Flat plastic sleeves, 34 mm across and 16 high, travel in single file along the edge of a conveyor belt. A slanting blade pushes them off sideways, and this part leads them into a tube.

- Datum: a point on the tube's centre line as seen from above, 6 mm out from the belt's edge and 4 mm under its top.
- The tube is 37 x 22 mm inside, 37 being level. Its floor falls at 30 degrees away from the belt, through the datum, and its mouth is 50 mm down the slope. The part is joined to it for good.
- Sleeves arrive at 0.11 m/s, still moving along the belt as they leave it.
- On the downstream side a beam's cut edge stands 23 mm from the centre line. Under the part the beam's top lies 26 mm below the datum, out to 39 mm from it.
- The bed under the belt ends in an upright face, 1 mm from the datum on the belt's side. Its top is 2 mm above the datum.
- Sleeves must stay flat and not catch. Nothing may flake or rust.
- One for each machine, ten machines a year.

The sleeves come in at a slant, so the two sides of this chute have different work. The downstream wall runs the full 50 mm and stops their drift along the belt. The upstream wall is cut away for the first 25 mm, so that a sleeve can slide in past its end.

The rest is a channel, laser-cut and bent from 2 mm stainless 304, which welds to the tube and stays clean without paint. It is 37 mm wide inside and its walls are 22 high, both as in the tube, so there is no step at the joint. A 34 mm sleeve has 3 mm of side play.

Outside it is 41 mm wide, which leaves 2.5 mm to the beam's cut edge. The floor is only 2 mm thick and just clears the beam's top. At the belt its end is bevelled until it stands plumb, 1.2 mm back at the underside, which leaves 1 mm to the bed. Cut square to the slope, the lower edge would reach back 2 x sin 30 = 1 mm and touch the bed. The bevel is ground after bending, since the laser cuts square to the sheet. The cut in the upstream wall takes the whole bend with it, so the floor ends there in a flat edge and no curved lip is left to tilt a sleeve.

CAD program (build123d, mm):

```python
"""Roof chute. The upstream wall starts late, so that a sleeve slides in past its end.

The origin is the brief's datum, but x runs down the slope and z is square to the floor; upstream is -y."""

from build123d import *

TRACK_T = 2
FEED_W = 40
FEED_H = 25
FEED_T = 1.5
FEED_SLOPE = 30
ROOF_CHUTE_L = 50
X = Vector(1, 0, 0)
Z = Vector(0, 0, 1)


def block(x0, x1, y0, y1, z0, z1, mode=Mode.ADD):
    add(Solid.make_box(x1 - x0, y1 - y0, z1 - z0, Plane((x0, y0, z0))), mode=mode)


def folded(points, t, plane, radii=None):
    """The section of a bent sheet: its outer face runs through the points, the metal lies to the left, inside radii are one thickness unless given."""
    path = [Vector(p) for p in points]
    ways = [(b - a).normalized() for a, b in zip(path, path[1:])]
    sides = [Z.cross(w) for w in ways]
    other = [p + (m + n) * (t / (1 + m.dot(n))) for p, m, n in zip(path, [sides[0], *sides], [*sides, sides[-1]])]
    with BuildSketch(plane) as sketch:
        Polygon(*[(p.X, p.Y) for p in path + other[::-1]], align=None)
        for k in range(1, len(path) - 1):
            r = radii[k - 1] if radii else t
            for corner, radius in zip((path[k], other[k]), (r + t, r) if ways[k - 1].cross(ways[k]).Z > 0 else (r, r + t)):
                fillet(sketch.vertices().sort_by_distance(corner)[0], radius)
    return sketch.sketch


def channel(width, high, length):
    """A channel along x, with its floor on z = 0."""
    w = width / 2 + TRACK_T
    extrude(folded([(-w, high), (-w, -TRACK_T), (w, -TRACK_T), (w, high)], TRACK_T, Plane.YZ), length, dir=X)


w, high = FEED_W / 2 - FEED_T, FEED_H - 2 * FEED_T
with BuildPart() as part:
    channel(2 * w, high, ROOF_CHUTE_L)
    block(0, ROOF_CHUTE_L / 2, -w - TRACK_T, -w + TRACK_T, -TRACK_T, high, Mode.SUBTRACT)
    split(bisect_by=Plane((0, 0, 0), z_dir=X.rotate(Axis.Y, -FEED_SLOPE)))  # the floor's end stands plumb, clear of the bed

result = part.part
```
